Cables run through a robot's hollow roll drive, whose shaft spins at 2100 rpm while the cables turn slowly with the forearm, so something must keep the two apart. It is held at the forearm's side by a collar with a 32 mm bore, 13 mm long, and three M3 threads on a 42 mm circle; from the collar's front face backward, the spinning shaft, 29 mm inside, begins at 14 mm, a pulley web with a 28 mm bore ends at 77 mm and its screw heads at 80 mm. In front, a conduit of 25 mm outside and 22 mm inside plugs in, 1.7 mm past that face, a harness is pushed through the lot and may press sideways with 20 N, and the yearly number is 400.

A flanged tube fixed to the collar turns with the cables and lines the spinning parts. Acetal is slippery for pushing the harness through, doesn't chafe it, and would do little harm if it ever brushed the shaft.

The bore is 22 mm, the same as the conduit's, which sits in a 26 mm socket so that the way has no step. The tube is 27 mm outside. That leaves a 2.5 mm wall, 1 mm of air to the shaft and 0.5 mm to the pulley.

It reaches 89 mm behind the collar's face, 9 mm past the screw heads, so cables can't touch them. With 20 N on its free end it bends by about 0.1 mm, less than the smallest gap.

A 31.9 mm seat, 5 mm long, centres it in the collar, and a 50 mm flange, 3 mm thick, takes the three screws. It is turned from bar in two chuckings and drilled.

CAD program (build123d, mm):

```python
"""Roll sleeve. Its free rear end is at z = 0, and z runs forward; the collar's front face is at z = 89, under the flange."""

import math
from collections import namedtuple
from build123d import *

Cut = namedtuple("Cut", "kind name plane spots size depth head sink lead through jig", defaults=(0, 0, 0, 0, False, False))
Round = namedtuple("Round", "outside inside")  # steps of (diameter, length) along the axis
PITCH = {3: 0.5, 4: 0.7, 5: 0.8, 6: 1, 8: 1.25, 10: 1.5, 32: 1.5}
CLEAR = {3: 3.4, 4: 4.5, 5: 5.5, 6: 6.6, 8: 9, 10: 11, 16: 17.5}
COUNTERBORE = {3: 6.5, 4: 8, 5: 10, 6: 11, 8: 14, 10: 18, 16: 32}
STOCK = 3
LEAD = 0.5


def up(z, x=0, y=0): return Plane((x, y, z), (1, 0, 0), (0, 0, 1))


def polar(r, angle): return r * math.cos(math.radians(angle)), r * math.sin(math.radians(angle))


def circle(d, count, start=None): return [polar(d / 2, (180 / count if start is None else start) + 360 * k / count) for k in range(count)]


def bolted(name, plane, spots, m, depth, sink=0): return Cut("hole", name, plane, spots, CLEAR[m], depth, COUNTERBORE[m] if sink else 0, sink, through=True)


SLEEVE_BOLTS = circle(42, 3)
CABLE_WAY = 22
ROLL_SLEEVE_L = 92
ROLL_SLEEVE = Round([(27, ROLL_SLEEVE_L - 8), (31.9, 5), (50, 3)], [(CABLE_WAY, ROLL_SLEEVE_L - 5), (26, 5)])
ROLL_SLEEVE_CUTS = dict(bolts=bolted("screws", up(ROLL_SLEEVE_L), SLEEVE_BOLTS, 3, 3))


def tangents(corners):
    """For each corner: where its arc begins, the heading there, and where it ends."""
    normals = []
    for (u0, v0, r0), (u1, v1, r1) in zip(corners, corners[1:] + corners[:1]):
        turn = math.atan2(v1 - v0, u1 - u0) - math.acos((r0 - r1) / math.hypot(u1 - u0, v1 - v0))
        normals.append((math.cos(turn), math.sin(turn)))
    return [((u + r * a[0], v + r * a[1]), (-a[1], a[0]), (u + r * b[0], v + r * b[1])) for (u, v, r), a, b in zip(corners, normals[-1:] + normals, normals)]


def outline(corners, plane=Plane.XY):
    arcs = tangents(corners)
    with BuildSketch() as sketch:
        with BuildLine():
            for (start, heading, end), following in zip(arcs, arcs[1:] + arcs[:1]):
                TangentArc(start, end, tangent=heading)
                Line(end, following[0])
        make_face()
    return plane * sketch.face()


def prism(plane, corners, height, edge=0):
    with BuildPart() as part:
        extrude(outline(corners, plane), height, dir=plane.z_dir)
        if edge:
            ends = part.faces().sort_by(Axis(plane.origin, plane.z_dir))
            fillet(ends[0].edges() + ends[-1].edges(), edge)
    return part.part


def spun(points, plane=Plane.XY):
    """A body of revolution about the plane's normal, through (radius, height); a list among the points is a smooth curve."""
    runs = [p if isinstance(p, list) else [p] for p in points]
    with BuildPart() as part:
        with BuildSketch(Plane(plane.origin, plane.x_dir, -plane.y_dir)):
            with BuildLine():
                for run, following in zip(runs, runs[1:] + runs[:1]):
                    if len(run) > 1:
                        Spline(*run)
                    if run[-1] != following[0]:
                        Line(run[-1], following[0])
            make_face()
        revolve(axis=Axis(plane.origin, plane.z_dir))
    return part.part


def contour(steps, side):
    """(radius, z) along the outside (side 1) or the bore (side -1) of a turned piece, with a lead-in on every proud corner."""
    points, z = [], 0
    for k, (d, length) in enumerate(steps):
        proud = [not 0 <= n < len(steps) or side * (d - steps[n][0]) > 0 for n in (k - 1, k + 1)]
        points += [(d / 2 - side * LEAD, z), (d / 2, z + LEAD)] if proud[0] else [(d / 2, z)]
        z += length
        points += [(d / 2, z - LEAD), (d / 2 - side * LEAD, z)] if proud[1] else [(d / 2, z)]
    return points


def turned(sizes):
    return spun(contour(sizes.outside, 1) + contour(sizes.inside, -1)[::-1])


def pilot_drill(cut):
    """Diameter and full depth of the drill that starts a hole."""
    if cut.kind == "tap":
        return round(cut.size - PITCH[cut.size] + 0.001, 1), cut.depth + (0.5 if cut.through else 2 * PITCH[cut.size])
    return (round(cut.size - 0.2, 1), cut.depth + 1) if cut.kind == "ream" else (cut.size, cut.depth + 0.5 * cut.through)


def cutter(cut):
    """The material that one feature takes away, about its mouth."""
    over = 3 * STOCK
    if cut.kind == "face":
        u0, v0, u1, v1 = cut.size
        return Solid.make_box(u1 - u0, v1 - v0, over, Plane((u0, v0, 0)))
    if cut.kind == "pocket":
        return prism(up(-cut.depth), cut.size, cut.depth + 1)
    r = cut.size / 2
    if cut.kind == "seat":
        return spun([(0, -cut.depth), (r, -cut.depth), (r, -cut.lead), (r + cut.lead, 0), (r + cut.lead, 1), (0, 1)])
    if cut.kind == "spigot":
        return spun([(r, -cut.depth), (cut.head / 2, -cut.depth), (cut.head / 2, 1), (r - cut.lead - 1, 1), (r, -cut.lead)])
    d, depth = pilot_drill(cut)
    full = depth if cut.through or (cut.jig and cut.kind == "ream") else cut.depth
    mouth = [(r, -cut.sink), (cut.head / 2, -cut.sink), (cut.head / 2, 2)] if cut.head else [(r, 2)]
    return spun([(0, -depth - (0.3 if cut.jig else 0.18) * d), (d / 2, -depth), (d / 2, -full), (r, -full), *mouth, (0, 2)])


def machine(cuts):
    """Cuts the features, in turn, from the part that is being built."""
    for cut in cuts.values():
        tool = cutter(cut)
        with Locations(cut.plane), Locations(*cut.spots):
            add(tool, mode=Mode.SUBTRACT)


sizes = ROLL_SLEEVE
cuts = ROLL_SLEEVE_CUTS

with BuildPart() as part:
    add(turned(sizes))
    machine(cuts)

result = part.part
```
